A stepper motor sits inside the hollow cross beam of a dispensing robot. It is fitted and wired through a window in the beam's rear wall, and that window needs a removable cover.

- The window starts at the beam's end and runs 75 mm along it. It is 61 mm high, centred on the beam's 100 mm high flat rear face.
- The wall has four M3 threads, 7 and 81 mm from the beam's end, 36 mm above and below the centre line.
- The cover may not project past the beam's end or over the face's edges.
- It carries no load beyond a hand leaning on it.
- Indoor assembly room, some dust.
- 300 a year.

This is a flat lid with nothing to carry, so I cut it by laser from 1.5 mm 5052 sheet and leave it unbent. Tumbling takes off the burr, and clear anodising protects it.

The plate is 88 x 84 mm with 2 mm corners. Flush with the beam's end, it laps the window by 13 mm at the closed end and 11.5 mm above and below. The screws stand in that lap, and the plate stays 8 mm inside the face's upper and lower edges.

Four 3.4 mm holes on 74 x 72 mm match the threads, with 0.4 mm of play. Their centres lie 7 and 6 mm from the plate's edges, so an M3 button head of 5.7 mm rests wholly on the sheet.

The part in build123d (millimetres):

```python
"""Motor hatch. The origin is the middle of its outer face: the beam's end is at x = 44, the beam's centre line at y = 0, and the face at z = 1.5 lies on the beam."""

from build123d import *

SHEET = 1.5  # thickness of the 5052 aluminium sheet
HALF = 280
REAR_Y = 332
HOUSING_Y = 206
X_CHEEK_TOP = 44
LEFT = (-1, 0, 0)
CLEARANCE = {3: 3.4, 4: 4.5, 5: 5.5, 6: 6.6}


def moved(spots, way, distance):
    return [tuple(Vector(spot) + Vector(way) * distance) for spot in spots]


def grid(xs, ys, z):
    return [(x, y, z) for x in xs for y in ys]


def both(*values):
    return [way * value for value in values for way in (-1, 1)]


X_SEAT = HOUSING_Y + X_CHEEK_TOP


def pierced(face, spots, d):
    with BuildSketch() as blank:
        add(face)
        with Locations(*[spot[:2] for spot in spots]):
            Circle(d / 2, mode=Mode.SUBTRACT)
    return blank.sketch


def plate(length, width, radius=2):
    with BuildSketch() as face:
        RectangleRounded(length, width, radius)
    return face.sketch


BEAM_BACK = X_SEAT - REAR_Y
HATCH_L, HATCH_W = 88, 84
HATCH_MID = HALF - HATCH_L / 2
HATCH_SPOTS = grid([HATCH_MID + u for u in both(37)], both(36), BEAM_BACK)
face = pierced(plate(HATCH_L, HATCH_W), moved(HATCH_SPOTS, LEFT, HATCH_MID), CLEARANCE[3])
thickness = SHEET

with BuildPart() as piece:
    extrude(face, thickness)

result = piece.part
```
